On a small transport robot, an upright rib on each side of the nose joins the base plate to the tower's floor and takes the load of a front castor. Measure from the base plate's top and the front face of the cross bulkhead: the tower's floor lies 125 mm up, and the castor's 5 mm carrier plate meets the rib's outer face from 66 to 71 mm up, reaching 142 mm ahead. The castor pushes up with 700 N, 109 mm ahead and 84 mm outboard of the rib. A slanting wall, whose lower edge is 71 mm up, passes 123 mm ahead at the rib's outer face; beyond it a laser scanner needs a free view above 75 mm, and a cover's underside lies at 72 mm. The base plate runs 279 mm ahead. The robot works indoors, and 300 ribs are needed a year.

The rib has to be tall where it carries the tower and low where the scanner looks out. One flat profile does both, so I laser cut it from 4 mm S235 and weld it along its edges; no bend is needed.

Behind the slanting wall it stands the full 125 mm, and this part ends 122 mm ahead of the bulkhead, 1 mm short of the wall. There it steps down to 70 mm, under the cover and out of the scanner's view. From 148 mm ahead its top slopes down to 22 mm at the front end, 268 mm ahead, since the nose there carries little beyond itself.

The castor's plate meets the tall part for most of its length, so its load goes into a deep web. A window of 80 x 34 mm, centred 32 mm up, takes out 78 g and stays below the carrier plate. The outer corners of the slope have 10 mm radii.

The model, in build123d:

```python
"""Nose rib.

Ahead is -y and up is +z; the bulkhead's front face is at y = -12, the base plate's top at z = 18, and the rib's outer face at x = 74.
"""

import math
from build123d import *

SHELL_Z = 143
GROUND = 14
FRONT_SCANNER_Y = -212
PLATE_T = 4
BASE_TOP = GROUND + PLATE_T
BULKHEAD_Y = -8
RIB_X = 70
CASTOR_H = 84


def facing(point, normal, across=None):
    """A place whose z points along the normal."""
    return Location(Plane(point, x_dir=across, z_dir=normal) if across else Plane(point, z_dir=normal))


def on_side(side, x, y, z, tilt=0):
    """A place on a side wall that looks outward, its x raised from +y by the tilt in degrees."""
    return facing((side * x, y, z), (side, 0, 0), (0, math.cos(math.radians(tilt)), math.sin(math.radians(tilt))))


CUT = Mode.SUBTRACT


def outline(plane, corners):
    """A sketch through corners (u, v), rounded where a corner is (u, v, radius)."""
    with BuildSketch(plane) as sketch:
        Polygon(*[c[:2] for c in corners], align=None)
        for u, v, r in (c for c in corners if len(c) == 3):
            fillet(sketch.vertices().sort_by_distance((u, v, 0))[0], r)
    return sketch.sketch


def prism(plane, start, end, corners, mode=Mode.ADD):
    extrude(outline(plane.offset(start), corners), end - start, dir=plane.z_dir, mode=mode)


def oblong(place, w, h, r, depth, mode=Mode.ADD, taper=0):
    """A rounded rectangle, or a slot where r is half its height, from the place along its z."""
    with BuildSketch(Plane(place)) as sketch:
        if 2 * r >= h:
            SlotOverall(w, h)
        else:
            RectangleRounded(w, h, r)
    extrude(sketch.sketch, depth, mode=mode, taper=taper)


YZ = Plane.YZ

step = RIB_X + PLATE_T + FRONT_SCANNER_Y + 4
with BuildPart() as rib:
    prism(YZ, RIB_X, RIB_X + PLATE_T, [(BULKHEAD_Y - PLATE_T, BASE_TOP), (BULKHEAD_Y - PLATE_T, SHELL_Z), (step, SHELL_Z), (step, CASTOR_H + 4),
                                       (-160, CASTOR_H + 4, 10), (-280, 40, 10), (-280, BASE_TOP)])
    oblong(on_side(1, RIB_X, -75, 50), 80, 34, 17, 10, CUT)

result = rib.part
```
